Where a tilting hub leaves a camera head's fixed housing, this part fills the opening and gives the hub's seal something to run on. Distances are from the flat support behind it and from the tilt axis. The housing's slot is a half circle of 30 mm radius below the axis, with sides 60 mm apart up to the rim 33 mm above; a soft strip fills the joint, and the wall ends 9.8 mm out along the top 6 mm, 8.9 mm out just below that and 7.6 mm out at the slot's foot. A 38 mm hub turns 90 degrees each way. Its rubber lip, 47 mm across, needs a smooth face exactly 7 mm out; the pod's wall turns at 13 mm. M3 screws come through the support 21 mm to each side and 9 mm above the axis. An M4 set screw goes into the hub from above, 4 mm out, once this part is in place; a lid then covers the rim, with a gasket that bears from 6.5 mm outward. Rain reaches the outside; 60 a year.

The lip's running face has to be smooth and 7 mm from the support, while the housing's wall ends up to 2.8 mm further out. So the plate is 9.5 mm thick, nearly flush with the wall at the rim and up to 1.9 mm proud of it lower down, and has a recess 50 mm across and 2.5 mm deep whose floor is the running face. The rim round it shelters the lip, and 3.5 mm stays free to the turning pod.

I mill it from 6061-T6 plate, the seal's side first, and anodise it for the weather.

The outline follows the slot at 56 mm width, which leaves an even 2 mm for the soft strip. The hub passes a 39 mm hole with 0.5 mm all round.

The M3 threads enter from behind and stay blind: with run-out they are 6 mm deep under a 7 mm floor, so no water finds a way in there. I mill their ends flat, since a drill's point would go 0.75 mm deeper and leave only 0.25 mm under the lip. A 4.2 mm hole from the top edge lets the hub's M4 set screw and its key through; it opens 0.4 mm inside the lid's gasket, out of the rain.

CAD program (build123d, mm):

```python
"""Seal plate. It lies on its support at z = 0 and closes the housing's slot; the V-ring's lip runs on the floor of its recess.

The tilt axis is z, which points outward; y points up, so REAR is up here.
"""

from build123d import *

PITCH = {3: 0.5, 4: 0.7, 5: 0.8, 6: 1.0, 8: 1.25}  # ISO 261, coarse
DOWN = (0, 0, -1)
REAR = (0, 1, 0)
V_RING_GAP = 6
HOUSING_Z1 = 1069
TILT_Z, SEAL_X, SEAL_D, HUB_HOLE = 1036, 60.5, 50, 39
SEAL_PLATE_W = 56
SEAL_PLATE_SCREWS = [(-21, 9), (21, 9)]
SET_SCREW_WAY = 4.2
CHEEK_X = 41
CHEEK_T = 10
POD_X = 109
POD_W = 90
HUB_SET_X = 55


def facing(point, way):
    """A place at point whose z axis points that way."""
    return Location(Plane(point, z_dir=way))


def tapped(d, depth):
    """A blind metric thread with its tap drill's run-out, at the current locations."""
    Hole(d / 2, depth)
    Hole((d - PITCH[d]) / 2, depth + 2 * PITCH[d])


def u_shape(width):
    """A seal plate's outline: round below the tilt axis, and flush with the housing's rim."""
    with BuildSketch() as shape:
        Circle(width / 2)
        Rectangle(width, HOUSING_Z1 - TILT_Z, align=(Align.CENTER, Align.MIN))
    return shape.sketch


SEAL_PLATE_X = CHEEK_X + CHEEK_T
SEAL_PLATE_T, SEAL_RECESS = SEAL_X - SEAL_PLATE_X, SEAL_X + V_RING_GAP - POD_X + POD_W / 2

with BuildPart() as plate:
    extrude(u_shape(SEAL_PLATE_W), SEAL_PLATE_T)
    with Locations((0, 0, SEAL_PLATE_T)):
        CounterBoreHole(HUB_HOLE / 2, SEAL_D / 2, SEAL_RECESS)
    with Locations(*[facing((x, y, 0), DOWN) for x, y in SEAL_PLATE_SCREWS]):
        tapped(3, 5)
    with Locations(facing((0, HOUSING_Z1 - TILT_Z, HUB_SET_X - SEAL_PLATE_X), REAR)):
        Hole(SET_SCREW_WAY / 2, HOUSING_Z1 - TILT_Z)

result = plate.part
```
